Design the clear window through which the user of a hand pipette reads the volume counter. Heights are from the underside of the handle, radii from its axis.
- The counter's three wheels stand between heights 56.5 and 74.5, and all of that must be readable.
- They turn in a frame of 9.6 mm radius, which the window may not touch.
- The handle's wall lies between radii 9.9 and 11.35 mm at mid-height. Its opening would measure 7.06 × 18.06 mm in a plane 7 mm from the axis, and flares outward by 0.35 mm per mm on every side. Its corners have a radius of 1.53 mm in that plane, which grows with the flare. In the middle of its lower end, a notch 3 mm wide goes through the wall and down to height 54.7, to make room for the window's gate.
- A grip panel covers the wall from radius 11.4 to 12.8 mm, with an opening of 7.2 × 18.2 mm and corners of 1.6 mm radius. It goes on after the window.
- The palm squeezes this area all day, and it gets wiped with 70% ethanol at 4 to 40 °C.
- Quantity: 50,000 a year.

The window has to stay put when squeezed, and stay clear. A flange with the same flare as the opening does the first: pressure from the palm wedges it tighter and can't push it into the wheels. The flange stands out up to 1.2 mm, and the panel overlaps it by 1.1 mm, so the window can't fall out either. Glue fills the 0.03 mm round the flare and the notch at the gate, and keeps ethanol out.

The middle is a 7 × 18 mm block, 2.8 mm thick, that fills the panel's opening. Its face lies 0.1 mm below the panel's, so a bench top rubs the panel first. The inner face follows the handle's inside wall and stays at least 0.2 mm clear of the counter's frame.

It is injection moulded in clear polycarbonate. Acrylic is as clear, but tends to craze under ethanol. The mould parts round the flange's outer edge, away from the face that is read through. The gate is on that edge too, in the middle of the lower end, where the notch leaves 0.6 mm for what remains of it.

CAD program (CadQuery, mm):

```python
"""Window."""

import cadquery as cq

DRAFT = 0.01  # mm a mm, on long moulded faces
GRIP_R = 12.25
SIDE_WALL = 3
PANEL_WALL = 1.4
WINDOW_W, WINDOW_L, WINDOW_H, WINDOW_Y, WINDOW_FLARE, WINDOW_RIM = 7, 18, 65.5, 7, 0.35, 1.2


def grip_r(h):
    return GRIP_R + DRAFT * h


def window_outline(rim):
    return (
        cq.Sketch()
        .rect(WINDOW_W + 2 * rim, WINDOW_L + 2 * rim)
        .vertices()
        .fillet(1.5 + rim)
    )


def window_plane():
    return cq.Workplane("XZ", origin=(0, WINDOW_Y, WINDOW_H))


def window_seat(play):
    """The flared opening in which the window is glued."""
    return (
        window_plane()
        .placeSketch(
            window_outline(play),
            window_outline(play + WINDOW_FLARE * 6).moved(cq.Location(cq.Vector(0, 0, -6))),
        )
        .loft()
    )


def grip_cone(inset):
    return (
        cq.Workplane("XZ")
        .polyline([(0, -1), (grip_r(-1) - inset, -1), (grip_r(104) - inset, 104), (0, 104)])
        .close()
        .revolve(360, (0, 0, 0), (0, 1, 0))
    )


flange = (
    window_seat(0)
    .intersect(window_plane().placeSketch(window_outline(WINDOW_RIM)).extrude(-10))
    .intersect(grip_cone(PANEL_WALL + 0.15))
)
part = (
    window_plane()
    .placeSketch(window_outline(0))
    .extrude(-10)
    .intersect(grip_cone(0.2))
    .union(flange)
    .cut(grip_cone(SIDE_WALL))
)

result = part
```
